- Outer skin of one of a robot's bay doors. Two a robot, 2,000 a year.
- Datum: the door's upright hinge axis, and the level where upper and lower doors meet.
- The door swings outward 90 degrees. Its front stands 45 ahead of the axis.
- The neighbouring door meets it 175 from the axis; leave a gap.
- The frame's edge is 5 behind the axis. The opening ends at 267 high, with a corner of radius 25 on the hinge side.
- No gap at the frame may open or close on a finger during the swing.
- A steel carrier lies behind it, its front face 30 ahead of the axis, with 4.5 holes 7 and 140 from the axis toward the neighbour, at heights 45 and 220.
- A guest may pull 100 N at the free edge.
- Seen and wiped daily.

A gap that stays constant through the swing means a corner that is round about the hinge. So the hinge side is a drum of radius 45, running into a flat front. That shape and the volume suit an ABS moulding, 3 thick, pulled straight forward; its upper and lower edges lean 0.5 for draft.

The skin is 263.5 high. It stops 0.75 short of the neighbour's line and 2 from the frame, and its rear upper corner has a radius of 23 to follow the opening.

Four bosses reach back to the carrier, with pilots for 4.2 tapping screws. The free edge stands 34 beyond the outer pair. A 100 N pull there is 3.4 N m; spread over the height, the bare skin sees about 9 MPa. Five ribs, 1.4 thick at the tip, 1.7 at the root and 6 deep, stiffen the flat, and are thin enough not to show as sink marks. Three of them cross the line of the outer pair, and their tips see more than the bare skin would: about 21 MPa, half of the 40 or so at which ABS yields.

The model, in CadQuery:

```python
"""Leaf B, the mirror image of leaf A. Its hinge axis stands at x = 170, y = 175, with +x pointing out of the door; z = 0 is the level where upper and lower doors meet."""

import math
import cadquery as cq

WALL = 3  # mouldings and plastic sheet
BOSS_D, PILOT_D, PILOT_DRAFT = 8, 3.35, -0.6  # bosses for 4.2 tapping screws
HALF, FRONT, CORNER = 225, 215, 50
DOOR_HIGH = 265
DOOR_EDGE = 167
DOOR_R = 23
TIER_GAP, CENTRE_GAP, DOOR_GAP = 3, 1.5, 2
DRUM_R = CORNER - WALL - DOOR_GAP  # each leaf's corner is a drum about its pivot, so that no gap opens at the jamb as it turns
PIVOT_Y = HALF - CORNER
DOOR_BOSSES = [(y, z) for y in (-168, -35) for z in (45, 220)]
CARRIER_X = 200


def tan(degrees):
    return math.tan(math.radians(degrees))


def peg(at, way, length, d, draft):
    """A boss or pin that starts at d across and widens by its draft."""
    return cq.Solid.makeCone(d / 2, d / 2 + length * tan(draft), length, cq.Vector(*at), cq.Vector(*way))


def door_body(w=0):
    return (
        cq.Workplane("XY", origin=(FRONT / 2, 0, -50))
        .rect(FRONT - 2 * w, 2 * (PIVOT_Y + DRUM_R - w))
        .extrude(DOOR_HIGH + 100)
        .edges("|Z")
        .fillet(DRUM_R - w)
    )


def make_leaf_a():
    """Upper right and, turned over, lower left; z = 0 between the tiers."""
    low, inside, lean = TIER_GAP / 2, FRONT - WALL, 0.5  # the edges lean for draft
    outline = (
        cq.Workplane("XZ")
        .workplane(offset=CENTRE_GAP / 2)
        .polyline([(DOOR_EDGE, low), (FRONT + 1, low + lean), (FRONT + 1, DOOR_HIGH - lean), (DOOR_EDGE, DOOR_HIGH)])
        .close()
        .extrude(HALF)
        .edges(">Z")
        .fillet(DOOR_R)
    )
    leaf = door_body().cut(door_body(WALL)).intersect(outline)

    ribs = [((-92, z), 164, 1.4) for z in (12, DOOR_HIGH / 2, DOOR_HIGH - 12)] + [((y, DOOR_HIGH / 2), 1.4, DOOR_HIGH - 20) for y in (-12, -120)]
    spread = 2 * 7 * tan(1.5)
    for (y, z), wide, high in ribs:
        rib = (
            cq.Workplane("YZ", origin=(inside - 6, y, z))
            .rect(wide, high)
            .workplane(offset=7)
            .rect(wide + spread, high + spread)
            .loft()
        )
        leaf = leaf.union(rib)

    for y, z in DOOR_BOSSES:
        leaf = leaf.union(cq.Workplane(obj=peg((CARRIER_X, y, z), (1, 0, 0), inside + 1 - CARRIER_X, BOSS_D, 1)))
        leaf = leaf.cut(cq.Workplane(obj=peg((CARRIER_X, y, z), (1, 0, 0), inside + 0.7 - CARRIER_X, PILOT_D, PILOT_DRAFT)))
    return leaf


result = make_leaf_a().mirror("XZ")
```
